Join the camera unit of a toy quadcopter to the flat underside of its body. The unit weighs about 5 g and hangs from a flat plastic lid, parallel to the body and 1.0 mm below it.

Measured from the craft's centre, with the nose toward -y, two 2 mm dowels cross the gap at (0, -15) and (-3, 13.2). They place the lid and take sideways loads. The unit's lens head is at the nose, which puts its centre of mass at about y = -6. The lid has openings beyond x = ±9.1. The body has a 4 mm hole in the middle, which may be covered.

A beginner makes the joint once, by hand, with no waiting time. The worst pull comes when the craft falls 1 m onto its feet and stops within about 2 mm: 0.005 x 9.81 x 1 / 0.002 = 25 N straight down. Motor vibration, at the rotors' 190 to 240 turns a second, should not be passed on hard to the picture. 50,000 a year.

Double-sided foam tape joins at once and needs no tool. It is 1 mm thick, which is the gap, and is cut with a steel-rule die.

The dowels leave 26.2 mm between their near edges, from y = -14 to 12.2. A 25 mm length goes between them with about half a millimetre at each end. The lid's openings leave 18.2 mm across, and 17 mm stays clear of them with room for a crooked hand.

With 2 mm corners, which are slower to peel than sharp ones, the area is 422 mm², or 409 mm² less the body's hole. The 25 N pull is then 0.06 MPa on average. It acts 5 mm in front of the tape's middle, which is at y = -1, and that adds 25 x 5 / (17 x 25² / 6) = 0.07 MPa at the front edge: 0.13 MPa in all. The grade still has to be tested at that pull, applied at y = -6.

The tape does not keep the rotors' shake out of the picture. Foam with a modulus of about 0.3 MPa gives 0.3 x 409 / 1 = 123 N/mm, on which 5 g resonates at about 790 Hz; only buzz above some 1,100 Hz is weakened, and 190 to 240 Hz passes whole. Even a mount of 3.6 N/mm, on which 5 g resonates at 135 Hz, would only begin to weaken the shake at 190 Hz, and it would already stretch about 5 mm in the 1 m fall: √(2 x 0.005 x 9.81 x 1 / 3600) = 0.005 m. The shake must be cut at its source instead: the propellers have to be balanced, and the picture tried in flight.

CAD program (build123d, mm):

```python
"""Foam tape between lid and body. The origin is the middle of its underside, which lies at (0, -1) from the craft's centre; its length runs along y."""

from build123d import *

TAPE_W = 17
TAPE_L = 25
TAPE_T = 1
TAPE_R = 2

with BuildPart() as tape:
    with BuildSketch():
        RectangleRounded(TAPE_W, TAPE_L, TAPE_R)
    extrude(amount=TAPE_T)

result = tape.part
```
